A robot figure's hollow head, an ABS ball with an inside radius of 111 mm, must be carried by a steel post, 50 mm in diameter, whose top is the datum; the ball's centre lies 86 mm above it and 26 mm ahead of the post's axis, and its bottom has an 84 mm opening, centred on the post's axis and tilted 14 degrees to face backward. A loose neck shell, 71 mm across inside and ending 2 mm below the datum, slides up round the joint, and tools reach the post only through two 13 mm holes in the neck's back, 28 mm below the datum and 30 degrees to either side of straight back. The part also carries a light bracket for a circuit board ahead of the post, lets cables through the post's bore, and withstands an 80 N shove at the ball's centre; 200 are needed a year.

The shove makes 80 N x 114 mm = 9.1 N m about the screws, so the part surrounds the post over a length: a tube with walls of 4 to 5 mm covers its top 38 mm, and the couple there is about 240 N. A bore left with its draft would be too loose for this: it would clear the post by 0.3 mm all round at the foot and by 1 mm at the post's top, and the ball would rock nearly 4 mm each way about the screws before the tube bears. So the bore is straight and 50.3 mm wide, which leaves 0.3 mm / 38 mm x 114 mm = 0.9 mm of rocking each way. Paint could fill so close a fit: the post's designer is asked to keep the post's top 40 mm bare and within 0.2 mm of its 50 mm. On the thinnest such post the ball rocks 1.5 mm. The tube is 59 mm across, which leaves 6 mm to the neck for sponge tape.

Above the post a 4 mm deck spreads to a rim of 92 mm, just outside the head's opening. The ball sits ahead of the post, so the rim is cut to its curve: about 29 mm deep in front, only the deck's thickness behind. That face is bonded to the head, and ABS on ABS bonds well.

It is moulded with 1 degree of draft and a bore 48.3 to 49.8 mm wide, then bored straight and drilled for two steel sleeves. M4 screws clamp on these and not on plastic that would creep. Two holes in the deck, 40 mm apart, take inserts for the bracket. The middle stays open for cables.

CAD program (build123d, mm):

```python
"""Head collar. Its rim is bonded into the head; its tube is screwed to the post, inside the neck.
The post stands on the z axis with its top, the datum, at z = 1298; the head faces -y."""

import math
from build123d import *

BED = 0.2
INSERT_HOLE = 4.8  # for M4 heat-set inserts that are 5 across the knurl
DRAFT = 1  # degrees, on mouldings
WALL = 3
NECK_SCREW_Z = 1270
NECK_SCREW_ANGLES = (150, 210)
HEAD_R, HEAD_Z, HEAD_TILT, HEAD_CUT = 114, 1384, 14, 106.5
HEAD_CENTRE = Vector(0, -HEAD_CUT * math.sin(math.radians(HEAD_TILT)), HEAD_Z)
COLLAR_R, COLLAR_WALL, COLLAR_FLANGE_R, COLLAR_FOOT, COLLAR_DECK = 29.5, 4, 46, 1260, 1304
COLLAR_HOLE = 5.9
COLLAR_BORE, BORE_STOCK = 50.3, 1.2  # bored straight, close round the 50 mm post; the moulding has this much more wall for it
FACE_BRACKET_SCREWS = [(-20, -31), (20, -31)]


def radial(angle, radius, z):
    """A place whose z points away from the upright axis; the angle counts from straight ahead toward the left."""
    return Rot(0, 0, angle) * Pos(0, -radius, z) * Rot(90, 0, 0)


def spigot(grown=0.0):
    """The head collar's tube as a solid; it narrows downward."""
    low, high = (COLLAR_R + grown + (z - NECK_SCREW_Z) * math.tan(math.radians(DRAFT)) for z in (COLLAR_FOOT, COLLAR_DECK))
    return Solid.make_cone(low, high, COLLAR_DECK - COLLAR_FOOT, Plane.XY.offset(COLLAR_FOOT))


def collar_cup(inset=0.0):
    """The head collar's deck and rim as a solid, less an inset."""
    rim, height = COLLAR_FLANGE_R - inset, COLLAR_DECK - inset - COLLAR_FOOT
    return Solid.make_cone(rim + height * math.tan(math.radians(DRAFT)), rim, height, Plane.XY.offset(COLLAR_FOOT))


def head_room():
    return Solid.make_sphere(HEAD_R - WALL - BED, Plane(HEAD_CENTRE, z_dir=(1, 0, 0), x_dir=(0, 0, 1)))


def bare_collar():
    with BuildPart() as collar:
        add(collar_cup())
        add(collar_cup(COLLAR_WALL), mode=Mode.SUBTRACT)
        add(head_room(), mode=Mode.INTERSECT)
        add(spigot())
        chamfer(collar.edges().group_by(Axis.Z)[0], 1)
        add(spigot(-COLLAR_WALL - BORE_STOCK), mode=Mode.SUBTRACT)
        with Locations(*[(*p, COLLAR_DECK) for p in FACE_BRACKET_SCREWS]):  # for M4 inserts
            Cylinder(INSERT_HOLE / 2, 3 * COLLAR_WALL, mode=Mode.SUBTRACT)
    return collar.part


with BuildPart() as collar:
    add(bare_collar())
    with Locations((0, 0, COLLAR_DECK)):  # the straight bore
        Cylinder(COLLAR_BORE / 2, 3 * (COLLAR_DECK - COLLAR_FOOT), mode=Mode.SUBTRACT)
    with Locations(*[radial(angle, COLLAR_R, NECK_SCREW_Z) for angle in NECK_SCREW_ANGLES]):
        Cylinder(COLLAR_HOLE / 2, 3 * COLLAR_WALL, mode=Mode.SUBTRACT)

result = collar.part
```
